- The long member between the shoulder and elbow of a robot arm that carries 16 kg at 900 mm.
- A collar plugs into each end: 98.8 across over 24 mm, then a shoulder 104 across. The two shoulders stand 273.9 apart.
- The collars are glued in. Until the glue sets, a 4 mm dowel in each keeps the angle between the two ends. It sits 12 mm from the shoulder, on the same side at both ends.
- Worst moment 360 N m, in any direction.
- Five wires run through the middle.
- It should be light, since the shoulder motor lifts it, and stiff.
- Forty a year.

A round tube suits a moment that can come from any side, and it leaves the middle free for the wires. I use drawn 6061-T6, 104 mm outside to run flush with the collars, with a 3 mm wall. That leaves little to machine: it is sawn a little long, and its ends are faced to 273.9 mm and square to the bores, since the collars' shoulders seat on them.

Drawn tube isn't round or exact enough for a glued joint, so each end is bored to 99 mm over 25 mm. That gives a 0.1 mm glue gap all round and 1 mm spare beyond the collar. The wall is 2.5 mm there, the weakest section: 360 N m over 19,750 mm³ is 18 MPa. If the same 360 N m came as torsion, the glue would see about 1 MPa.

The dowel holes are 3.98 mm for a light press, 12 mm from each end. Both are drilled in one jig, since they set the angle between the joints.

CAD program (FreeCAD, mm):

```python
"""Upper arm tube."""

import FreeCAD as App
import Part
from FreeCAD import Vector

PRESS = 0.01
UPPER_ARM = 478.4
DOWEL_D = 4
LAP_DOWEL = 6

LARGE_PORT, MEDIUM_PORT = 88.5, 76  # from the axis to the port's seam
UPPER_TUBE, ARM_TUBE_WALL, LAP, LAP_WALL = 104, 3, 24, 2.5  # the tubes' ends are bored to this wall
LARGE_FLARE, MEDIUM_FLARE = 26, 14  # from the seam to the tube
UPPER_SPAN = UPPER_ARM - LARGE_PORT - MEDIUM_PORT


def lap_dowel(r, z):
    """Clocks a collar in its tube while the glue cures; on the -x side of the upper arm's tube."""
    return Part.makeCylinder(DOWEL_D / 2 - PRESS, LAP_DOWEL + 1, Vector(-r - 1, 0, z), Vector(1, 0, 0))


def make_arm_tube(outside, length):
    r = outside / 2
    tube = Part.makeCylinder(r, length).cut(Part.makeCylinder(r - ARM_TUBE_WALL, length))
    bores = [Part.makeCylinder(r - LAP_WALL, LAP + 1, Vector(0, 0, z)) for z in (0, length - LAP - 1)]
    dowels = [lap_dowel(r, z) for z in (LAP / 2, length - LAP / 2)]
    for tool in bores + dowels:
        tube = tube.cut(tool)
    return tube


UPPER_TUBE_L = UPPER_SPAN - LARGE_FLARE - MEDIUM_FLARE

result = make_arm_tube(UPPER_TUBE, UPPER_TUBE_L)
Part.show(result)
```
